Design one folding blade for the two-blade rotors that turn clockwise, seen from above, on a delivery drone.

Take the pivot as origin, with x outward and z up along the shaft. The motor shaft is at x = -18. The blade swings on a steel bush 5 mm in diameter and must fold 122° either way past a central boss 19 mm across. The height left for the root between its washers is 4 mm. Neighbouring rotors come as close as 394 mm between shafts, so the tip must stay within 195 mm of its own shaft.

Each rotor gives 11.6 N in hover at about 4800 rpm and 25 N at 7000 rpm, from a motor that peaks at 0.53 N m. Expect dust and knocks from rental users. The moulding press takes parts up to 200 mm long. Yearly need: 4000.

At 4000 a year, a mould gives every blade the same twist and weight. PA6-GF30 takes knocks, and a gate at the root lays its fibres along the pull.

The tip lies 190.5 mm from the shaft, which makes a 381 mm propeller. The angle falls from 17° at 50 mm from the pivot to 6.5° at the tip, close to a constant pitch of 132 mm. The chord is widest, 34 mm, between 50 and 75 mm out. Thickness runs from 3.4 mm at the shank to 1 mm at the tip, with edges no thinner than 0.8 mm so that the mould fills. The leading edge is on the -y side, for clockwise rotation.

The root is a disc 14 mm across and 4 mm thick, so it passes the boss with 1.5 mm to spare at any fold angle. The shank comes closer: at the full 122° its edge clears the boss by only about 0.5 mm. I estimate 460 N of pull at 7000 rpm, still to be tested. On the bush that is 460 / (5 × 4) = 23 MPa, and in the narrow shank just outside the root, with about 29 mm², it is 16 MPa.

CAD program (CadQuery, mm):

```python
"""Blade CW."""

import math
import cadquery as cq

PROP_D = 381
BLADE_PIVOT = 18
SHANK_L = 15
CAMBER = 0.035
BLADE_ROOT_D = 14
BLADE_ROOT_T = 4
BLADE_EYE = 5.2
BLADE_ROWS = [  # from the pivot, leading edge, trailing edge, thickness, edge thickness, pitch angle
    (4, 4.5, -4.5, 3.4, 2.4, 0), (15, 6, -6, 3.4, 1.8, 4), (30, 10.5, -14, 3, 1, 16), (50, 14, -20, 2.5, 0.8, 17),
    (75, 14, -20, 2.1, 0.8, 13), (100, 12, -17.5, 1.7, 0.8, 10), (125, 10, -14.5, 1.4, 0.8, 8.5),
    (148, 7.5, -11.5, 1.2, 0.8, 7), (164, 4, -9, 1.1, 0.8, 6.5), (PROP_D / 2 - BLADE_PIVOT, -1, -6.5, 1, 0.8, 6.5)]


def blade_section(x, lead, trail, thick, edge, angle):
    """A flat shank near the root, a cambered aerofoil further out."""
    rise, back = math.tan(math.radians(angle)), min(0.5 + x / 100, 0.9)
    arch = CAMBER * (lead - trail) if x > SHANK_L else 0
    faces = [[(y := lead + (trail - lead) * u, y * rise + arch * bulge + way * (edge / 2 + (thick - edge) * share * bulge))
              for u, bulge in ((0, 0), (0.15, 0.75), (0.4, 1), (0.7, 0.62), (1, 0))] for way, share in ((1, back), (-1, 1 - back))]
    section = (
        cq.Workplane("YZ", origin=(x, 0, 0))
        .spline(faces[0])
        .lineTo(*faces[1][-1])
        .spline(faces[1][::-1])
        .close()
    )
    return section.val()


def make_blade_ccw():
    sections = [blade_section(*row) for row in BLADE_ROWS]
    root = (
        cq.Workplane("YZ")
        .polyline([
            (0, -BLADE_ROOT_T / 2),
            (BLADE_ROOT_D / 2 - 0.04, -BLADE_ROOT_T / 2),
            (BLADE_ROOT_D / 2, 0),
            (BLADE_ROOT_D / 2 - 0.04, BLADE_ROOT_T / 2),
            (0, BLADE_ROOT_T / 2),
        ])
        .close()
        .revolve(360, (0, 0), (0, 1))
    )
    eye = cq.Workplane("XY").circle(BLADE_EYE / 2).extrude(BLADE_ROOT_T, both=True)
    return cq.Workplane(obj=cq.Solid.makeLoft(sections)).union(root).cut(eye)


result = make_blade_ccw().mirror("XZ")
```
